A collecting vehicle carries shellfish and sea cucumbers in a basket of welded 12 mm square aluminium tube. Each long side needs a panel, 480 a year.

The panel lies on the inner faces of two level tubes, whose facing edges are 171 mm apart. Between the front and the back of the basket there are 250 mm. It must

- keep in anything larger than about 20 mm,
- let water and silt through freely, as the basket moves with the vehicle,
- have no loose wires or sharp points that tear the catch,
- carry a few kilograms of catch leaning on it when the vehicle is lifted out,
- suit aluminium neighbours in sea water.

Woven wire would have loose ends and trap silt, so the panel is one sheet of 5052 aluminium, 1.5 mm thick. It is the same metal family as the basket, which avoids a galvanic pair and lets it be tack-welded.

Diamonds of 11.5 × 15.6 mm hold back the catch. They stand at a pitch of 14 × 19 mm with 2 mm webs, which leaves about two thirds of the patterned area open. One small diamond punch on a turret press makes all 272 of them, so the panel needs no large tool of its own.

The panel is 248 × 190 mm. That leaves 2 mm of room in length and laps about 19 mm in all over the two tubes. A plain rim runs all round, about 10 mm wide at the ends and 11 along the top and bottom, where it laps the tubes and gives the tacks solid metal. The pattern itself stays within the 171 mm opening, so no hole is wasted behind a tube.

CAD program (FreeCAD, mm):

```python
"""Side mesh."""

import math
import FreeCAD as App
import Part
from FreeCAD import Vector

Z = Vector(0, 0, 1)
MESH_T, MESH_PITCH, MESH_WEB = 1.5, (14, 19), 2
SIDE_MESH = (248, 190)


def mesh_grid(size):
    """The diamonds of a panel: their width and height, how many stand in a row, and how many rows there are, each half a pitch above the last."""
    across, along = MESH_PITCH
    shrink = 1 - MESH_WEB * math.hypot(across, along) / (across * along)
    return (across * shrink, along * shrink), (int((size[0] - 12) / across - 0.5), int((size[1] - 12) / (along / 2)) - 1)


def mesh_spots(size):
    (columns, rows), (across, along) = mesh_grid(size)[1], MESH_PITCH
    return [((i + j % 2 / 2 - (columns - 0.5) / 2) * across, (j - (rows - 1) / 2) * along / 2) for j in range(rows) for i in range(columns)]


def polygon(points):
    return Part.makePolygon([Vector(x, y, 0) for x, y in points + points[:1]])


size = SIDE_MESH

w, h = (v / 2 for v in mesh_grid(size)[0])
diamonds = [polygon([(x - w, y), (x, y + h), (x + w, y), (x, y - h)]) for x, y in mesh_spots(size)]
a, b = (v / 2 for v in size)
outline = polygon([(-a, -b), (a, -b), (a, b), (-a, b)])

result = Part.Face([outline] + diamonds, "Part::FaceMakerBullseye").extrude(Z * MESH_T)
Part.show(result)
```
